Two mirrored plates, inner faces 90 apart, carry a circuit breaker's closing mechanism on a steel shelf, and this is the left one, needed 600 times a year. Measured back from the front plate and up from the shelf, it takes a pole shaft bush of 38 at (168, 162), a trip bar bush of 20 at (168, 55), pivot pins of 12 at (39, 37) and (130, 27), a spring post of 8 at (113, 149), and M8 screws into a cross beam at (211, 19) and (211, 45); the right plate has another post at (68, 51). In a line 21 outside the inner face are M8 shelf bolts 43 and 133 back, and front plate bolts, M5 at heights 57 and 142 and M6 at 32 and 172; with the breaker closed, the pole shaft loads each plate with 4.3 kN and the front pivot with 2.6 kN.

All the bearings of one side sit in a single flat web, so their distances come from one cutting and reaming set-up and not from assembly. The plate is 4 mild steel, laser-cut, bent and zinc-plated.

At 4 thick the pole shaft's bush presses its hole with 4300 N / (38 x 4) = 28 MPa, and the front pivot pin with 2600 N / (12 x 4) = 54 MPa, both low for this steel.

Two flanges, reaching 33 from the inner face, bolt to the shelf and the front plate. They turn outward, which keeps the 90 between the plates free for the mechanism and the bolts within reach. The front flange starts 17 above the shelf and the foot flange 23 behind the front, so the bends never meet in the corner.

The post hole at (68, 51) is unused on this side. With it, both hands share one flat pattern and differ only in the way they are bent.

The part in CadQuery (millimetres):

```python
"""Mechanism plate left, in the coordinates of the whole breaker: x = 0 is midway between the two plates, and y runs to the rear.
The back of the front plate is at y = -318 and the top of the shelf at z = 123, so a place (back, up) in the brief is (back - 318, up + 123) here."""

import math
import cadquery as cq


def polar(origin, radius, angle):
    return origin[0] + radius * math.cos(math.radians(angle)), origin[1] + radius * math.sin(math.radians(angle))


def aim(a, b):
    return math.degrees(math.atan2(b[1] - a[1], b[0] - a[0])) % 360


def meet(a, from_a, b, from_b, hand):
    """Where two links from a and b join: left (1) or right (-1) of the line from a to b."""
    span = math.dist(a, b)
    return polar(a, from_a, aim(a, b) + hand * math.degrees(math.acos((from_a**2 + span**2 - from_b**2) / (2 * from_a * span))))


O = (0, 0)
THROUGH = 800
CLEAR = {3: 3.4, 4: 4.5, 5: 5.5, 6: 6.6, 8: 9, 10: 11, 12: 13.5}
PAN_FRONT = -323
LOWER_Z = 123
PLATE_T = 5
HINGE = (-48, 368)
ARM_OPEN = 22
LUG = (-57, 13)
MECH_HALF, MECH_T, MECH_REAR, MECH_TOP, MECH_FLANGE, MECH_BOLT_X = 45, 4, -95, 316, 78, 66
MECH_FRONT = PAN_FRONT + PLATE_T
MECH_FEET, FRONT_BOLTS, TRIM_BOLTS = (-275, -185), (180, 265), (155, 295)
POLE_SHAFT = (-150, 285)
POLE_CRANK = 45
POLE_LINK = 87
CRADLE = (-279, 160)
TRIP_BAR = (-150, 178)
PROP = (-188, 150)
PIVOT_D = 12
POST_D = 8
POLE_BUSH_D = 38
TRIP_BUSH_D = 20
SPRING_FOOT_Z = 142
SMALL_SPRING = 62
BEAM_TOP = 178

LUG_PIN = polar(HINGE, math.hypot(*LUG), aim(O, LUG) + ARM_OPEN)
CRANK_PIN = meet(POLE_SHAFT, POLE_CRANK, LUG_PIN, POLE_LINK, -1)
SPRING_FOOT = (CRANK_PIN[0], SPRING_FOOT_Z)
BEAM_BOLT = (CRANK_PIN[0], BEAM_TOP - 10)
PROP_POST = (PROP[0], PROP[1] + 24)
PROP_ANCHOR = (PROP_POST[0] - SMALL_SPRING, PROP_POST[1])
LATCH_EYE = (-205, 210)
LATCH_ANCHOR = (LATCH_EYE[0], LATCH_EYE[1] + SMALL_SPRING)


def flange(workplane, base, length):
    """A bent flange with an inside radius of t, its outer face at base."""
    t = MECH_T
    return (
        workplane.moveTo(-MECH_HALF, base + 3 * t)
        .lineTo(-MECH_HALF, base + 2 * t)
        .tangentArcPoint((-MECH_HALF - 2 * t, base), relative=False)
        .lineTo(-MECH_FLANGE, base)
        .lineTo(-MECH_FLANGE, base + t)
        .lineTo(-MECH_HALF - 2 * t, base + t)
        .tangentArcPoint((-MECH_HALF - t, base + 2 * t), relative=False)
        .lineTo(-MECH_HALF - t, base + 3 * t)
        .close()
        .extrude(length)
    )


def holes(d, *centres, plane="XY"):
    return cq.Workplane(plane).pushPoints(centres).circle(d / 2).extrude(THROUGH, both=True)


def make_mechanism_plate_left():
    t, root = MECH_T, 2.5 * MECH_T
    middle = -MECH_HALF - t / 2
    p = (
        cq.Workplane("YZ", origin=(-MECH_HALF - t, 0, 0))
        .polyline([(MECH_FRONT + root, LOWER_Z + root), (MECH_REAR, LOWER_Z + root), (MECH_REAR, 265), (-130, MECH_TOP), (MECH_FRONT + root, MECH_TOP)])
        .close()
        .extrude(t)
        .edges(cq.selectors.NearestToPointSelector((middle, MECH_REAR, 265)))
        .fillet(10)
        .edges(cq.selectors.NearestToPointSelector((middle, -130, MECH_TOP)))
        .fillet(20)
    )
    p = p.union(flange(cq.Workplane("XY", origin=(0, 0, 140)), MECH_FRONT, MECH_TOP - 140))
    p = p.union(flange(cq.Workplane("XZ", origin=(0, MECH_REAR, 0)), LOWER_Z, 295 + MECH_REAR))
    p = p.cut(holes(CLEAR[8], *[(-MECH_BOLT_X, y) for y in MECH_FEET]))
    for d, heights in ((5, FRONT_BOLTS), (6, TRIM_BOLTS)):
        p = p.cut(holes(CLEAR[d], *[(-MECH_BOLT_X, z) for z in heights], plane="XZ"))
    p = p.cut(holes(POLE_BUSH_D, POLE_SHAFT, plane="YZ"))
    p = p.cut(holes(TRIP_BUSH_D, TRIP_BAR, plane="YZ"))
    p = p.cut(holes(PIVOT_D, CRADLE, PROP, plane="YZ"))
    p = p.cut(holes(POST_D, PROP_ANCHOR, LATCH_ANCHOR, plane="YZ"))
    p = p.cut(holes(8.4, SPRING_FOOT, BEAM_BOLT, plane="YZ"))
    return p


result = make_mechanism_plate_left()
```
